We need 800,000 of these a year: the contact that brings a gate signal into a power module. Let z be the height above the heat sink and y the distance from the blade's centreline.

On top it takes a 2.8 x 0.5 mm receptacle to IEC 61210, from z 22 up to no more than z 30.5. Between z 3 and z 22 it is moulded into a plastic post that reaches y ±2.4. Below, a 26 AWG lead comes from the −y side and is soldered on. That joint must lie at least 1 mm under the gel, whose surface is at z 11, and clear of the plastic. There is free room to y −10.

The receptacle pushes and pulls with 53 N, which must pass into the plastic. Temperatures run from −40 to 125 °C.

The receptacle sets a blade of 2.8 x 0.5 mm, so I blank the whole tab from 0.5 mm brass C260 strip and tin it for contact and soldering. It stays flat: the tail turns sideways within the sheet, so there is no bend to form.

The blade ends at z 30.5 with 0.5 mm chamfers to guide the receptacle. A 1.2 mm hole 1.75 mm below the tip takes its detent.

Three more 1.2 mm holes at z 13, 16 and 19 let plastic through and carry the 53 N. The net section there is 1.6 x 0.5 mm, so the brass sees 53 / 0.8 = 66 MPa.

The tail is 2 mm high, from z 7.5 to 9.5, which puts it 1.5 mm under the gel. It runs to y −6, 3.6 mm clear of the post, and has a 0.8 mm eye for the stripped lead.

CAD program (CadQuery, mm):

```python
"""Control tab."""

import cadquery as cq

HEIGHT = 30.5
TAB_W, TAB_T, TAB_TIP, TAB_HOLE, TAB_HOLE_Z = 2.8, 0.5, 0.5, 1.2, 28.75
TAIL_W, TAIL_L, TAIL_Z, EYE_D, ANCHOR_ZS = 2, 6, 8.5, 0.8, (13, 16, 19)


def tab_outline():
    """(y, z): the blade runs down through the carrier and turns into a solder tail under the gel."""
    edge, low, high = TAB_W / 2, TAIL_Z - TAIL_W / 2, TAIL_Z + TAIL_W / 2
    return [(-TAIL_L, low), (edge, low), (edge, HEIGHT - TAB_TIP), (edge - TAB_TIP, HEIGHT),
            (TAB_TIP - edge, HEIGHT), (-edge, HEIGHT - TAB_TIP), (-edge, high), (-TAIL_L, high)]


result = (
    cq.Workplane("YZ")
    .polyline(tab_outline()).close()
    .pushPoints([(TAIL_W / 2 - TAIL_L, TAIL_Z)]).circle(EYE_D / 2)
    .pushPoints([(0, z) for z in (*ANCHOR_ZS, TAB_HOLE_Z)]).circle(TAB_HOLE / 2)
    .extrude(TAB_T / 2, both=True)
)
```
